- Job: carry a toothed-belt pulley at the end of a gantry rail, take the motor's torque in at one end and pass part of it on at the other.
- Datum: the middle of the pulley.
- Pulley: aluminium, 18 mm wide, bore 12 mm, 3.3 mm of metal between bore and tooth roots. One face has a counterbore 14.3 mm across and 1.5 mm deep.
- Two ball bearings, 10 x 19 x 5 mm, with outer faces 14.5 mm either side of the datum. Their inner rings are 12.9 mm across outside.
- Clamp coupling hubs, bore 10 mm: from 44 to 55 mm on the motor side, and from 50 to 61 mm on the other.
- Load: 2 N m, and 400 N of belt pull across the pulley.
- Dry, dusty hall; no grease outside the bearings.
- 500 a year.

Torque strains the shaft most, though only lightly. At 10 mm diameter, 2 N m gives 16 x 2,000 / (π x 10³) = 10 MPa of shear, which counts as 18 MPa of tension. The belt's 400 N over bearings 24 mm apart gives 2,400 N mm, or 14 MPa in the 12 mm middle.

I turn the shaft from stainless bar, which needs no coating in the dusty hall, and grind the seats. It is 116 mm long, so both hubs grip over their full 11 mm.

A keyway would cut into the pulley's thin ring. The pulley is pressed instead onto a straight-knurled seat of 12.02 mm, up to a 14 mm collar that lies in its counterbore. A tapered lead-in starts the press.

Shoulders 19 mm apart locate the bearings. The collar is chamfered to 12.4 mm at its bearing face, so it touches only the inner ring. The bearing seats are 10.01 mm for a light press. Beyond them the shaft drops to 9.98 mm, so bearings and hubs slide on freely.

The model, in build123d:

```python
"""Through shaft."""

from build123d import *

PULLEY_W = 18
SHAFT_END_D = 9.98
SHAFT_SEAT_D, SHAFT_BODY_D, SHAFT_BODY_L = 10.01, 12.02, 19  # bearing seats ground m5; the pulley's seat has a straight knurl
SHAFT_CHAMFER = 0.5
BALL_BEARING_W = 5
SEAT_END = SHAFT_BODY_L / 2 + BALL_BEARING_W
COLLAR_D, COLLAR_SINK, COLLAR_EDGE = 14, (14.3, 1.5), 0.8  # the pulley is pressed up to a collar that lies in its counterbore
COLLAR_AT = COLLAR_SINK[1] - PULLEY_W / 2
HUB_L = 11
COUPLING_AT, X_MOTOR_COUPLING_AT = 50, 44  # from the middle of the pulley


def outline(*points, mode=Mode.ADD):
    """A polygon through the points, whichever way round they run."""
    area = sum(a[0] * b[1] - b[0] * a[1] for a, b in zip(points, points[1:] + points[:1]))
    Polygon(*(points if area > 0 else points[::-1]), align=None, mode=mode)


def shaft_half(end):
    """(radius, z) from a shaft's end in to the shoulder of its bearing."""
    c = SHAFT_CHAMFER
    if end > SEAT_END:
        tip = [(SHAFT_END_D / 2 - c, end), (SHAFT_END_D / 2, end - c), (SHAFT_END_D / 2, SEAT_END + 1.5), (SHAFT_SEAT_D / 2, SEAT_END + 0.5)]
    else:
        tip = [(SHAFT_SEAT_D / 2 - c, end), (SHAFT_SEAT_D / 2, end - c)]
    return tip + [(SHAFT_SEAT_D / 2, SHAFT_BODY_L / 2)]


SHAFT_BODY = [(SHAFT_BODY_D / 2 - 0.3, SHAFT_BODY_L / 2), (SHAFT_BODY_D / 2, SHAFT_BODY_L / 2 - 0.8), (SHAFT_BODY_D / 2, COLLAR_AT), (COLLAR_D / 2, COLLAR_AT),
              (COLLAR_D / 2, COLLAR_EDGE - SHAFT_BODY_L / 2), (COLLAR_D / 2 - COLLAR_EDGE, -SHAFT_BODY_L / 2)]


def make_shaft(ahead, behind):
    with BuildPart() as shaft:
        with BuildSketch(Plane.XZ):
            outline((0, ahead), *shaft_half(ahead), *SHAFT_BODY, *[(r, -z) for r, z in shaft_half(behind)[::-1]], (0, -behind))
        revolve(axis=Axis.Z)
    return shaft.part


THROUGH_ENDS = (X_MOTOR_COUPLING_AT + HUB_L, COUPLING_AT + HUB_L)

result = make_shaft(*THROUGH_ENDS)
```
